A servo motor tilts a robot's wrist through a train of spur gears. The first gear sits on the motor's shaft.

- Shaft: 28 mm, with a key 8 mm wide. The seat is 14 mm long, from a shoulder to the shaft's end, which has an M8 centre thread.
- A 35 mm washer and an M8 screw hold the gear on. The washer must lie against the shaft's end.
- Next gear: module 2, 79 teeth, 20°, 22 mm wide, in line with the seat's shoulder, 105 mm away.
- 18 Nm continuous, 54 Nm peak, both ways, up to 2,700 rpm.
- Oil splash.
- Quantity: 400 a year.

The next gear and the centre distance leave 26 teeth: 2 x (26 + 79) / 2 = 105 mm. At 54 Nm the teeth carry 54 / 0.026 = 2.1 kN over 22 mm, which is light. Case-hardened 16MnCr5 is chosen for wear, since these teeth meet most often in the train. The blank is turned, broached for the key and hobbed.

The gear is 22 mm wide but the shaft reaches only 14 mm into it. The outer 8 mm are therefore opened to 36 mm, and the washer drops in until it meets the shaft's end. That leaves 5.5 mm of steel between recess and tooth roots, and 5.7 mm over the keyway's corners.

After hardening the bore is ground 0.012 mm under 28 mm. This light press keeps the gear centred, while the key carries the torque.

CAD program (CadQuery, mm):

```python
"""Wrist pinion. z = 0 is its outer face, where the washer goes in; the shaft's shoulder is at z = 22."""

import math
import cadquery as cq


def polar(radius, angle):
    return radius * math.cos(math.radians(angle)), radius * math.sin(math.radians(angle))


LIGHT_PRESS = 0.012
LEAD_IN = 0.5
KEY = {28: (8, 3.3)}  # DIN 6885: shaft, width, depth in the hub
MOTOR_SHAFT, MOTOR_SHAFT_LENGTH, MOTOR_COLLAR = 28, 60, 46
MODULE, TEETH, WIDTH, BORE = 2, 26, 22, MOTOR_SHAFT
THINNED = 0.08  # teeth are thinned by this share of the module
END_WASHER_D = 35


def teeth():
    """An involute outline with a tooth on +x."""
    pitch = MODULE * TEETH / 2
    base, tip, root = pitch * math.cos(math.radians(20)), pitch + MODULE, pitch - 1.25 * MODULE

    def half(radius):
        roll = [math.acos(min(base / r, 1)) for r in (pitch, radius)]
        return math.degrees((math.pi / 2 - THINNED) / TEETH + math.tan(roll[0]) - roll[0] - math.tan(roll[1]) + roll[1])

    foot = math.degrees(0.38 * MODULE / root)  # the fillet that the hob leaves
    flank = (base + tip) / 2
    step = 360 / TEETH
    # (radius, half angle) up one side of a tooth
    side = (
        (root, half(base) + foot),
        (root + 0.16 * MODULE, half(base) + 0.36 * foot),
        (base, half(base)),
        (flank, half(flank)),
        (tip, half(tip)),
    )

    outline = cq.Workplane("XY").moveTo(*polar(root, -side[0][1]))
    for k in range(TEETH):
        middle = k * step
        rise = [polar(r, middle - a) for r, a in side]
        fall = [polar(r, middle + a) for r, a in reversed(side)]
        outline = (
            outline
            .threePointArc(rise[1], rise[2])
            .threePointArc(rise[3], rise[4])
            .threePointArc(polar(tip, middle), fall[0])
            .threePointArc(fall[1], fall[2])
            .threePointArc(fall[3], fall[4])
            .threePointArc(polar(root, middle + step / 2), polar(root, middle + step - side[0][1]))
        )
    return outline.close()


def pinion_bore():
    """With a recess for the end washer, down to the end of the motor's shaft."""
    recess = MOTOR_COLLAR + WIDTH - MOTOR_SHAFT_LENGTH
    washer_r, r = (END_WASHER_D + 1) / 2, (BORE - LIGHT_PRESS) / 2
    return (
        cq.Workplane("XZ")
        .polyline([
            (0, 0),
            (washer_r + LEAD_IN, 0),
            (washer_r, LEAD_IN),
            (washer_r, recess),
            (r + LEAD_IN, recess),
            (r, recess + LEAD_IN),
            (r, WIDTH - LEAD_IN),
            (r + LEAD_IN, WIDTH),
            (0, WIDTH),
        ])
        .close()
        .revolve(360, (0, 0, 0), (0, 1, 0))
    )


def keyway(shaft, length):
    width, depth = KEY[shaft]
    return cq.Workplane("XY").box(shaft / 2 + depth, width, length, centered=(False, True, False))


result = teeth().extrude(WIDTH).cut(pinion_bore()).cut(keyway(BORE, WIDTH))
```
